Eight pins in a DN 350 vacuum valve join an annular air piston to a sealing ring inside the vacuum; springs press 13.5 kN through all eight together, and the piston lifts the ring 5 mm. Measured from the ring's back face with the valve closed, the ring has a 3 mm lip with a 6.5 mm slot, entered through a 10.5 mm hole and twisted home; two fixed O-rings, 11.5 x 2.5 mm, sit in 15.8 mm glands 3.2 mm wide, centred at 8.4 and 16.1 mm in a 12.4 mm bore; the piston starts at 23 mm with a 12 mm seat 2.5 mm deep, then M8 through to 37 mm. Piston and pins go in together through the fitted seals, the ring end is baked at 120 °C without paint, zinc or ordinary grease, and 1,600 pins are needed a year.

Each pin pushes with 13.5 kN / 8 = 1.7 kN. Its 10.9 mm shoulder keeps about 43 mm² of ring beside the slot, so the ring sees 39 MPa.

A 6 mm neck, 3.3 mm long, passes the 3 mm lip, and a 10 mm head fits the entry hole.

The sliding length is ground to 11.98 mm. It squeezes the 2.5 mm cord to 1.9 mm and stays 0.2 mm clear of the bore, so only rubber touches it. A cone from 10.9 mm spreads the O-rings as the pin enters. It is 1.4 mm long, so at full lift it ends at 6.4 mm, short of the first gland at 6.8 mm.

The pin seats 2.5 mm deep in the piston, which places it better than a thread would. A 1.5 mm screwdriver slot in the threaded end is reached through the piston, so no tool marks the sliding face.

Stainless 303 turns easily and needs no coating in vacuum.

CAD program (CadQuery, mm):

```python
"""Ring pin."""

import cadquery as cq

SEAT = 25
GATE_T = 16
PAD_PROUD = 1
GATE_Z = SEAT + PAD_PROUD
RING_Z = GATE_Z + GATE_T
RING_T = 12
PIN_D = 12
PIN_THREAD = 8
PIN_PILOT = 2.5
PISTON_Z = 77


def turned(profile):
    """A profile of (r, z) revolved about z."""
    return cq.Workplane("XZ").polyline(profile).close().revolve(360, (0, 0, 0), (0, 1, 0))


PIN_L = PISTON_Z + PIN_PILOT - RING_Z - RING_T
PIN_LAND, PIN_END, PIN_SLOT = PIN_D / 2 - 0.01, PIN_L + 11, 1.5
PIN_PROFILE = [(4.7, -6), (5, -5.7), (5, -3.3), (3, -3.3), (3, 0), (5.45, 0), (PIN_LAND, 1.4), (PIN_LAND, PIN_L),
               (3.2, PIN_L), (3.2, PIN_L + 2), (PIN_THREAD / 2, PIN_L + 2),
               (PIN_THREAD / 2, PIN_END - 0.8), (3.2, PIN_END)]


def solid(profile):
    return [(0, profile[0][1]), *profile, (0, profile[-1][1])]


pin = turned(solid(PIN_PROFILE)).cut(
    cq.Workplane("XY", origin=(0, 0, PIN_END - PIN_SLOT))
    .box(10, PIN_SLOT, PIN_SLOT, centered=(True, True, False))
)

result = pin
```
